A lamp strip and an ultrasonic sensor sit in the lower right front corner of a floor scrubber, between its front and side covers. One part has to hold both and fill the corner below the lamp.

x is measured from a plane 7 mm behind the machine's front, which is the rubber edge of the bumper; y from the machine's centreline, z from the floor.

- Chassis plate: top at z = 211.35, edge at y = 266, M5 threads at x = 160 and 184, y = 246.
- Outer skin: side face at y = 305 for z = 195, leaning in 2 degrees; the slanting corner face meets it there at x = 161.5, turned 48 degrees from it and leaning in 1.7 degrees.
- Front cover ends at x = 147 and y = 284, side cover starts at x = 199.
- Lamp lens: z = 236 to 380. The lamp board, 116 x 12 mm, stands upright 9 mm behind the skin at x = 181.
- Sensor: 16 mm barrel, 14 mm long, square to the side face at x = 181, z = 215.
- Both have 3 mm leads going inward.
- Only light knocks; a bumper stands outside.
- 300 a year.

Two leaning faces, a sensor bore and a foot in one small body suit printing better than a mould at this number. I print it in ABS, standing upright.

Below z = 234 the post follows the skin and closes the corner. Above that it steps back 9 mm and becomes a flat seat, up to z = 380, for board and lens; both are bonded there.

A foot 6 mm thick reaches in over the chassis plate and takes the two M5 screws. A gusset 6 mm wide rises from it to z = 290, so the tall seat does not rock on its foot. The post's base lies 16 mm below the foot, a whole number of print layers, so the foot's underside comes out at the right height.

The sensor sits in a 16.2 mm bore, 16 mm deep. Holes of 6 mm lead both cables inward, and a notch in the foot lets the sensor's lead pass.

CAD program (CadQuery, mm):

```python
"""Right light post."""

from math import cos, radians, sin
import cadquery as cq

REACH = 400  # past the machine's side, for blocks that are then trimmed to the skin
PLATE = 6.35
CLEAR = {3: 3.4, 4: 4.5, 5: 5.5, 6: 6.6, 8: 9}
SKIRT_Z = 195
NOSE_X = 21
NOSE_Y = 149
BODY_Y = 305
CORNER_LEAN, SIDE_LEAN, CORNER_ANGLE = 1.7, 2, 42
SEAM = 2
RECESS_Y = 266
RECESS_X = 196
FRONT_RIM_X = 147
FRONT_EDGE_Y = 284
SIDE_SONAR_AT = (181, 215)
SONAR_D = 16
LOWER_LIGHT = (286, 236, 380)
LIGHT_SEAT = 9
LIGHT_LEAD = 50
CHASSIS_Z = 205
CHASSIS_TOP = CHASSIS_Z + PLATE
FOOT_Z = CHASSIS_TOP - 16  # the foot lies a whole number of layers up


def facing(point, heading, lean):
    """A plane through point whose outside faces heading (0 is the front, 90 the right), tipped back by lean; x runs level."""
    h, t = radians(heading), radians(lean)
    return cq.Plane(point, (-sin(h), -cos(h), 0), (-cos(h) * cos(t), sin(h) * cos(t), sin(t)))


CORNER = facing((NOSE_X, NOSE_Y, SKIRT_Z), CORNER_ANGLE, CORNER_LEAN)
FLANK = facing((0, BODY_Y, SKIRT_Z), 90, SIDE_LEAN)


def block(x, y, z):
    """A box between the pairs x, y and z."""
    return cq.Workplane("XY", origin=(x[0], y[0], z[0])).box(
        x[1] - x[0], y[1] - y[0], z[1] - z[0], centered=False
    )


def within(plane, inset=0):
    """The space behind a leaning plane."""
    return cq.Workplane(plane).workplane(offset=-inset).rect(1000, 1000).extrude(-1000)


def drill(z, diameter, depth, inset=0, up=0, start=1):
    """A hole square to the flank, begun a little outside."""
    seat = cq.Workplane(FLANK).workplane(offset=-inset)
    y = (z - seat.plane.origin.z) / seat.plane.yDir.z + up
    return (
        seat.workplane(offset=start)
        .moveTo(-SIDE_SONAR_AT[0], y)
        .circle(diameter / 2)
        .extrude(-(depth + start))
    )


light_seat = (
    block((149, RECESS_X), (RECESS_Y + 2, BODY_Y), (FOOT_Z, LOWER_LIGHT[2]))
    .intersect(within(CORNER, LIGHT_SEAT))
    .intersect(within(FLANK, LIGHT_SEAT))
)

gusset = (
    cq.Workplane("YZ")
    .workplane(offset=169)
    .polyline([(236, CHASSIS_TOP + 5), (RECESS_Y + 3, CHASSIS_TOP + 5), (RECESS_Y + 3, 290)])
    .close()
    .extrude(6)
)

screws = (
    cq.Workplane("XY", origin=(0, 0, CHASSIS_TOP + 7))
    .pushPoints([(160, 246), (184, 246)])
    .circle(CLEAR[5] / 2)
    .extrude(-8)
)

right = (
    block((FRONT_RIM_X, RECESS_X), (FRONT_EDGE_Y + 1, REACH), (FOOT_Z, LOWER_LIGHT[1] - SEAM))
    .union(block((168, RECESS_X), (RECESS_Y + 2, REACH), (FOOT_Z, LOWER_LIGHT[1] - SEAM)))
    .intersect(within(CORNER))
    .intersect(within(FLANK))
    .union(light_seat)
    .union(block((150, RECESS_X), (236, RECESS_Y + 3), (CHASSIS_TOP, CHASSIS_TOP + 6)))
    .union(gusset)
    .cut(screws)
    .cut(drill(SIDE_SONAR_AT[1], SONAR_D + 0.2, 16))
    # leads
    .cut(drill(SIDE_SONAR_AT[1], 6, 42))
    .cut(drill(sum(LOWER_LIGHT[1:]) / 2, 6, 42, inset=LIGHT_SEAT, up=LIGHT_LEAD))
    .cut(
        block(
            (SIDE_SONAR_AT[0] - 4, SIDE_SONAR_AT[0] + 4),
            (256, RECESS_Y + 2),
            (CHASSIS_TOP, CHASSIS_TOP + 6),
        )
    )
)

result = right
```
